A robot's cable harness rises through the hollow base reducer, whose input shaft spins at up to 3300 rpm. Something has to keep the two apart.

Datum: the face at the bottom of the recess (Ø58 × 6 mm) in the top of the hub plate, z up.

- The hub plate has a Ø32 mm bore, 7 mm deep from that face, and turns with the arm.
- The spinning shaft has a Ø21 mm bore. With its pulley it reaches from z = −6 to z = −67 mm.
- A clamped ring above can trap a rim of up to Ø35 × 1.5 mm.
- The harness is 13 loose lines of 3.5 to 4 mm and one of 2 mm, about 149 mm² in all. They twist by ±160° and must not chafe.
- Dry, lightly greased; 400 a year.

The lines need as much bore as the shaft leaves. A tube of Ø20.2 outside runs 0.4 mm clear of the spinning bore all round. With a 0.85 mm wall it gives Ø18.5 inside, or 269 mm², of which the harness fills 55%. The rest lets the lines slide as they twist.

I turn it from 6061 bar in one piece with its head. The head is 0.04 mm over Ø32 and presses into the hub plate for 4.5 mm, ending 1.5 mm above the shaft. A Ø35 × 1.5 rim sets the depth, and the clamped ring holds it down, so the press fit alone need not keep the liner in.

The tube goes down to z = −71, nearly 4 mm past the pulley, so no line can touch a turning edge. Both mouths have 0.3 mm chamfers.

The part in build123d (millimetres):

```python
"""Turret liner."""

import math
from collections import namedtuple
from build123d import *

STOCK = 2
LEAD_IN = 0.5
NIP = 0.02
Thread = namedtuple("Thread", "pitch clear head key")
METRIC = {3: Thread(0.5, 3.4, 5.5, 2.5), 4: Thread(0.7, 4.5, 7, 3), 5: Thread(0.8, 5.5, 8.5, 4), 6: Thread(1, 6.6, 10, 5),
          8: Thread(1.25, 9, 13, 6), 10: Thread(1.5, 11, 16, 8)}
X, Y, Z = Vector(1, 0, 0), Vector(0, 1, 0), Vector(0, 0, 1)
S_LINER = (32, 20.2, 18.5, 71)
LINER_FLANGE_T = 1.5


def outline(corners, plane=Plane.XY):
    """A face through the corners (u, v), or (u, v, radius) where one is rounded."""
    face = Face(Wire.make_polygon([c[:2] for c in corners]))
    for u, v, r in (c for c in corners if len(c) == 3):
        face = face.fillet_2d(r, [face.vertices().sort_by_distance((u, v))[0]])
    return plane * face


def turned(profile, way=Z, at=(0, 0, 0)):
    """A body of revolution from the corners (radius, height) of its half section."""
    plane = Plane(at, z_dir=way)
    return Solid.revolve(outline(profile, Plane(at, x_dir=plane.x_dir, z_dir=-plane.y_dir)), 360, Axis(at, way))


def facing(way, at=(0, 0, 0)):
    """The plane through a point that looks that way."""
    return Plane(at, x_dir=Y if abs(way.X) > 0.5 else X, z_dir=way)


def eased(profile, size=LEAD_IN):
    """A half section, given anticlockwise, with a lead-in chamfer on each outer corner."""
    points = [Vector(p) for p in profile]
    result = []
    for before, corner, after in zip(points[-1:] + points, points, points[1:] + points[:1]):
        come, go = corner - before, after - corner
        if corner.X > 0 and come.normalized().cross(go.normalized()).Z > 0.9:
            c = min(size, 0.4 * come.length, 0.4 * go.length)
            result += [corner - come.normalized() * c, corner + go.normalized() * c]
        else:
            result.append(corner)
    return [(round(p.X, 3), round(p.Y, 3)) for p in result]


def stepped(outside, inside=(), size=LEAD_IN):
    """The half section of a turned piece from its steps (diameter, from, to), listed upward."""
    rise = [(d / 2, z) for d, *ends in outside for z in ends]
    bore = [(d / 2, z) for d, *ends in inside for z in ends] or [(0, rise[0][1]), (0, rise[-1][1])]
    return eased(rise + bore[::-1], size)


Land = namedtuple("Land", "way at w h r over island", defaults=(0, STOCK + 1, 0))  # a flat face; open all round if r is 0
Seat = namedtuple("Seat", "way at d depth fit", defaults=(False,))  # a bore from its mouth; a fit is finish-bored to IT7, with a lead-in
DRILL_POINT = 140


def drilled(holes):
    """Diameter and full depth of the drill that starts these holes."""
    if holes.kind == "tap":
        pitch = holes.pitch or METRIC[holes.d].pitch
        return round(holes.d - pitch + 0.01, 1), holes.depth + 2 * pitch
    return (round(holes.d - 0.2, 1), holes.depth + 1) if holes.kind == "ream" else (holes.d, holes.depth)


def removed(feature):
    """The bodies that a feature takes away."""
    if isinstance(feature, Land):
        with BuildSketch() as area:
            if 2 * feature.r >= feature.w:
                Circle(feature.r)
            elif feature.r:
                RectangleRounded(feature.w, feature.h, feature.r)
            else:
                Rectangle(feature.w, feature.h)
            if feature.island:
                Circle(feature.island / 2, mode=Mode.SUBTRACT)
        return [Solid.extrude(facing(feature.way, feature.at) * area.sketch.face(), feature.way * feature.over)]
    r = feature.d / 2
    if isinstance(feature, Seat):
        mouth = [(r + LEAD_IN, 0), (r, -LEAD_IN)] if feature.fit else [(r, 0)]
        return [turned([(0, 0), *mouth, (r, -feature.depth), (0, -feature.depth)], feature.way, feature.at)]
    d, depth = drilled(feature)
    point = 0 if feature.kind == "spot" else d / 2 / math.tan(math.radians(DRILL_POINT / 2))
    pilot = [(d / 2, -feature.depth), (d / 2, -depth)] if d < feature.d else []
    hole = turned([(0, 0), (r, 0), (r, -feature.depth), *pilot, (0, -depth - point)])
    return [facing(feature.way, spot).location * hole for spot in feature.spots]


def liner_section(hub, tube, bore, length, tail=None):
    """Keeps the harness off the spinning input shaft."""
    outside = [(tube, -length, -4.5), (hub + 2 * NIP, -4.5, 0), (hub + 3, 0, LINER_FLANGE_T), *([(tail[0], LINER_FLANGE_T, tail[1])] if tail else [])]
    return stepped(outside, [(bore, -length, outside[-1][2])], 0.3)


TURRET_LINER = liner_section(*S_LINER)
blank = turned(TURRET_LINER)
features = []

with BuildPart() as piece:
    add(blank)
    for feature in features:
        add(removed(feature), mode=Mode.SUBTRACT)

result = piece.part
```
